- The turning face of a small robot joint. It also guards the arm's cables on their way through the spinning motor shaft, and drives an angle sensor at the far end.
- All sizes in mm from the gear's front face, rearward positive.
- Gear: 41 across, centring bore 28.8 x 2.2 deep; twelve M2 threads on a 36 circle, every 30 degrees, starting at 1.5. An O-ring between 29.5 and 31.3 diameter seals against this part.
- Motor shaft: bore 14.5, from 2.6 to 41.3, up to about 1300 rpm; no contact allowed.
- Sensor hub: internal thread 14 x 0.5, stops on this part's end at 52.2.
- Cables need a free bore of at least 10.
- The driven link brings eight M2 screws of its own; before that, the part must already stay on the gear. Room in front of the gear: 5.
- Peak torque 8.3 N m. 3000 a year.

Flange and tube are one piece, turned from 7075-T6 and anodised. A separate tube would add a joint whose run-out would reach the sensor. The price is that most of the bar becomes chips.

The tube is 13.99 outside and 12 inside, which leaves 0.25 to the shaft all round and 2 mm more bore than the cables need. Its last 4.5 mm carry the fine thread. It drives only the sensor, so a 1 mm wall is enough.

The flange is 41 x 4 with a pilot of 28.79, 1 mm high. Four screws in counterbores 2.2 deep retain it; eight plain holes wait for the link's screws. With all twelve fitted, each carries 8.3 / (0.018 x 12) = 38 N.

The counterbores would leave a sliver of 0.4 at the rim. A mouth 2.8 wide opens each one outwards instead.

CAD program (FreeCAD, mm):

```python
"""Output flange 52."""

import FreeCAD as App
import Part
from FreeCAD import Vector

clear, sink = 2.2, 4.2  # ISO metric, socket and pan heads
EDGE = 0.3  # edge break and lead-in
LOCATE = 0.01
bore, tube = 12, 14
end, pcd, flex = 54, 36, 28
holes = [30 * k for k in range(12)]
QUARTERS = [0, 90, 180, 270]
d, thick = 41, 4
fixing = (6, 2.2)
screws = QUARTERS
PILOT = 1
TUBE_END = 11.7
REAR = 13.5
back = end - REAR  # the brake's back
free = [a for a in holes if a not in screws]  # holes for the screws of the next link
sink_mouth = round(sink * 2 / 3, 1)  # where the counterbores break into the rim

AXIS = Vector(0, 0, 1)


def contour(corners):
    """(radius, z) of a turned outline from its corners (diameter, z) or (diameter, z, chamfer)."""
    plain, points = [Vector(p[0] / 2, 0, p[1]) for p in corners], []
    for k, corner in enumerate(corners):
        beside = (plain[k - 1], plain[(k + 1) % len(plain)])
        points += [plain[k] + (p - plain[k]).normalize() * corner[2] for p in beside] if len(corner) > 2 else [plain[k]]
    return points


def section(corners):
    points = contour(corners)
    return Part.Face(Part.makePolygon(points + points[:1]))


def flange_corners():
    # the tube ends in a fine thread for the encoder hub
    tube_end, pilot, tube_d = back + TUBE_END, flex + 0.8 - LOCATE, tube - LOCATE
    return [(bore, -thick, EDGE), (d, -thick, 0.5), (d, 0, EDGE), (pilot, 0), (pilot, PILOT, 0.2),
            (tube_d, PILOT), (tube_d, tube_end, 0.4), (bore, tube_end, 0.15)]


def make_output_flange():
    flange = section(flange_corners()).revolve(Vector(0, 0, 0), AXIS, 360)

    place = Vector(pcd / 2, 0, -thick)
    hole = Part.makeCylinder(clear / 2, thick + 1, place)
    counterbore = Part.makeCylinder(sink / 2, fixing[1], place)
    mouth = Part.makeBox(d - pcd, sink_mouth, fixing[1], Vector(pcd / 2, -sink_mouth / 2, -thick))
    screw_hole = hole.multiFuse([counterbore, mouth]).removeSplitter()

    tools = [screw_hole.rotated(Vector(0, 0, 0), AXIS, a) for a in screws]
    tools += [hole.rotated(Vector(0, 0, 0), AXIS, a) for a in free]
    return flange.cut(tools).removeSplitter()


result = make_output_flange()
Part.show(result)
```
